Power plugs and earth wires need a fixed place across the open rear of a drive's hood. Datum: the centre of this part's rear face; x right, y rearward, z up, in mm.

- The hood's steel walls have inner faces at x ±73.8; this part joins both permanently.
- Two snap-in connectors face the rear at x 4 and 44, z 0. Each needs a 14.4 square hole in a panel up to 1.5 thick, and reaches 10 forward of the rear face.
- Pushing in a plug loads either connector with 50 N forward.
- Three M4 earth points for ring lugs at x −54, 24 and 64, y −12, with nuts fitted from below.
- The drive's underside is at z 16.5, and the drive slides out rearward above this part. The shelf is at z −31.
- All earth points must conduct to the walls. Indoor air, −10 to 50 °C. 1,500 a year.

The 50 N push near mid-span sets the section. It gives 50 × 147.6 / 4 = 1,850 N·mm, and the connector hole leaves only 11.6 mm of a 26 mm web. As a flat 1.2 mm strip that would see about 660 MPa. I fold a 19 mm flange along the top and a 6 mm lip below, which brings it to about 18 MPa.

The flange also holds the earth points: three 4 mm holes for self-clinching studs that hang downward, so the lugs stay below the drive's path. The flange's top is at z 13, 3.5 mm under the drive, which leaves room for the studs' heads.

Each end of the web folds forward into a 19 mm deep tab that lies on the wall for a spot weld. Flange and lip stop short of these corners, so the bends don't collide. Bare galvanised steel welds to the walls and conducts. Turret punching and a press brake make it without special tools.

CAD program (CadQuery, mm):

```python
"""Rail."""

import cadquery as cq

T, BEND_R = 1.2, 1.2
BEND = T + BEND_R
M4 = 4
WIDTH = 150
WALL_X = WIDTH / 2
RAIL_X = WALL_X - T
RAIL_Y = 127
RAIL_H = 26
RAIL_FLANGE = 19
RAIL_LIP = 6
INLET_X = 4
OUTLET_X = 44
PORT_HOLE = 14.4
SUPPLY_EARTH = 24
DRIVE_EARTH = -54
MOTOR_EARTH = 64
EARTH_Y = 115
EARTH_STUDS = [SUPPLY_EARTH, DRIVE_EARTH, MOTOR_EARTH]


def folded(plane, end, left, right):
    """The section of a sheet folded down at -end and end, with legs of the given lengths."""
    return (
        cq.Workplane(plane)
        .moveTo(-end, -left)
        .lineTo(-end, -BEND)
        .tangentArcPoint((BEND, BEND))
        .lineTo(end - BEND, 0)
        .tangentArcPoint((BEND, -BEND))
        .lineTo(end, -right)
        .lineTo(end - T, -right)
        .lineTo(end - T, -BEND)
        .tangentArcPoint((-BEND_R, BEND_R))
        .lineTo(-end + BEND, -T)
        .tangentArcPoint((-BEND_R, -BEND_R))
        .lineTo(-end + T, -left)
        .close()
    )


# flange, web and lip
rail = folded("ZY", RAIL_H / 2, RAIL_LIP, RAIL_FLANGE).extrude(RAIL_X - BEND, both=True)

# the ends, which are spot welded to the walls
ends = folded("XY", RAIL_X, RAIL_FLANGE, RAIL_FLANGE).extrude(RAIL_H / 2 - BEND, both=True)

ports = (
    cq.Workplane("XZ")
    .pushPoints([(INLET_X, 0), (OUTLET_X, 0)])
    .rect(PORT_HOLE, PORT_HOLE)
    .extrude(T, both=True)
)

# for M4 self-clinching studs
studs = (
    cq.Workplane("XY", origin=(0, 0, RAIL_H / 2))
    .pushPoints([(x, EARTH_Y - RAIL_Y) for x in EARTH_STUDS])
    .circle(M4 / 2)
    .extrude(-T)
)

result = rail.union(ends).cut(ports).cut(studs)
```
